A motor's stator has twelve teeth, each wound directly by a needle. This piece covers one tooth's front end, so that the wire neither touches the iron nor slips off.

- Radii are from the motor's axis, heights from the stack's end.
- Tooth 11 mm wide; its shoe ends at radius 38.5, the yoke begins at 53.5. Bore radius 37.
- A 3.0 mm hole in the yoke at radius 56.5, on the tooth's centre line, is free for locating.
- Slot liners stand 2.5 mm out of the stack behind the shoe.
- Coil: 32 turns, 1.22 mm over the enamel, between radii 41 and 53.2. It builds up 3.7 mm at the inner end and 7 mm at the outer.
- A lane 3 mm wide along each slot's middle, 15° from the tooth's, must stay free for the needle.
- Free height: 8.5 mm inside radius 40, 15 mm outside it.
- Class F winding, varnished afterwards. 144,000 a year.

At 144,000 a year this is a moulding. PA6-GF30 V0 is stiff enough for the wire's pull and doesn't feed a flame.

A saddle 3.5 mm high, with 1 mm rounded edges, carries the wire over the tooth's end. Cheeks hold the coil at both sides. The wire tops out at 3.5 + 3.7 = 7.2 mm inside and 10.5 mm outside, so the cheeks are 8 and 11 mm high.

The inner cheek's width is set by the needle. At 18 mm, neighbouring cheeks leave 3.4 mm between them. It starts 2.5 mm above the stack and so rests on the liners' ends.

A 2.8 mm peg enters the yoke's hole by 3 mm and locates the piece until the coil and varnish hold it. The cheeks have 0.6° of draft.

The part in FreeCAD (millimetres):

```python
"""Tooth insulator."""

import math

import FreeCAD as App
import Part
from FreeCAD import Vector

draft_moulded = 0.6
tooth_w, shoe_back, yoke_face = 11, 38.5, 53.5
peg_at, peg_d, peg_h, peg_play = 56.5, 3, 3, 0.2
liner_proud = 2.5
coil_inner = shoe_back + 2.5
saddle_t, cheek_t, cheek_w, inner_cheek_h, outer_cheek_h = 3.5, 1.2, 18, 8, 11
terminals = (39.3, 55)


def rounded_rectangle(x, z, thick, wide, radius):
    """A wire around (x, 0) at height z."""
    dx, dy = thick / 2 - radius, wide / 2 - radius
    arcs = [Part.makeCircle(radius, Vector(x + sx * dx, sy * dy, z), Vector(0, 0, 1), a, a + 90)
            for sx, sy, a in ((1, 1, 0), (-1, 1, 90), (-1, -1, 180), (1, -1, 270))]
    edges = []
    for i, arc in enumerate(arcs):
        following = arcs[(i + 1) % 4]
        edges += [arc, Part.makeLine(arc.Vertexes[-1].Point, following.Vertexes[0].Point)]
    return Part.Wire(edges)


def drafted(x, thick, wide, radius, start, end, angle):
    """A prism that has the outline at Z = start and narrows by the angle toward Z = end; a negative angle widens it."""
    inset = abs(end - start) * math.tan(math.radians(angle))
    return Part.makeLoft([rounded_rectangle(x, start, thick, wide, radius),
                          rounded_rectangle(x, end, thick - 2 * inset, wide - 2 * inset, radius - inset)], True, True)


def make_tooth_insulator():
    """Stands on the front end of the tooth that lies on X: a saddle between two cheeks, and a peg into the stack. The inner cheek lies on the liners' ends."""
    saddle = Part.makeBox(terminals[1] - shoe_back + 1, tooth_w, saddle_t, Vector(shoe_back - 1, -tooth_w / 2, 0))
    saddle = saddle.makeFillet(1, [e for e in saddle.Edges
                                   if e.CenterOfMass.z > saddle_t - 0.01 and abs(e.CenterOfMass.y) > tooth_w / 2 - 0.01])
    parts = []
    for r, thick, wide, foot, top in ((coil_inner - cheek_t / 2, cheek_t, cheek_w, liner_proud, inner_cheek_h),
                                      (terminals[1], 2 * (terminals[1] - yoke_face), cheek_w, 0, outer_cheek_h),
                                      (peg_at, peg_d + 2, peg_d + 3, 0, saddle_t)):
        parts.append(drafted(r, thick, wide, 0.4, foot, top, draft_moulded))
    peg = Part.makeCylinder((peg_d - peg_play) / 2, peg_h, Vector(peg_at, 0, -peg_h))
    peg = peg.makeChamfer(0.3, [e for e in peg.Edges if e.CenterOfMass.z < -peg_h + 0.01])
    parts.append(peg)
    return saddle.multiFuse(parts).removeSplitter()


result = make_tooth_insulator()
Part.show(result)
```
